Four places on a palletizing arm need the same pivot pin, so 1,200 a year. Each pin is fixed in a cast lug and carries the end of a levelling rod beside it.

Zero is the lug's face towards the rod. Behind it the lug is 35 mm thick, bored 25 mm right through; some lugs are iron, one is aluminium. In front come a spacer 4 mm long, then a roller bearing's inner ring, 25 mm bore and 30 mm wide, then a locking nut M25 x 1.5, 9 mm thick. The nut has to clamp all of it firmly against the lug.

The rod pulls square to the pin at the bearing's middle, 19 mm out. Expect about 4.5 kN at rest, and up to 25 kN if the drives push at their peak. The pull reverses.

The pin is a cantilever, and bends most at the lug's face: 25 kN x 19 mm = 475 N m on a 25 mm section makes about 310 MPa. That rules out plain steel, so I use toughened 42CrMo4.

In the lug it is ground to 25.04 mm and pressed in, so a reversing pull can't work it loose. It eases to 25.00 mm just before the face, and the bearing and nut slide on from there. A head 40 mm across and 7 mm thick bears on the lug's back. The nut therefore squeezes lug, spacer and inner ring between itself and the head, and doesn't rely on the press fit.

The shank ends 46 mm out, 3 mm past the nut. The pin is turned and threaded from bar, the head in a second chucking, and both seats are ground.

The model, in OpenSCAD:

```openscad
// Rod pin.

$fn = 96;

PIN_PRESS = 0.04;

// double-row full-complement cylindrical roller bearing SL045005-PP
bore = 25;
width = 30;
nut_height = 9;
lug = 35;
spacer_height = 4;
head = 40;
high = 7;

d = bore;
end = spacer_height + width + nut_height + 3;

// Revolves the points [diameter, z] about z.
module lathe(profile) {
    rotate_extrude()
        polygon([for (p = profile) [p[0] / 2, p[1]]]);
}

lathe([
    [0, -lug - high],
    [head - 4, -lug - high],
    [head, 2 - lug - high],
    [head, -lug],
    [d + PIN_PRESS, -lug],
    [d + PIN_PRESS, -3],
    [d, -1],
    [d, end - 1.5],
    [d - 3, end],
    [0, end]
]);
```
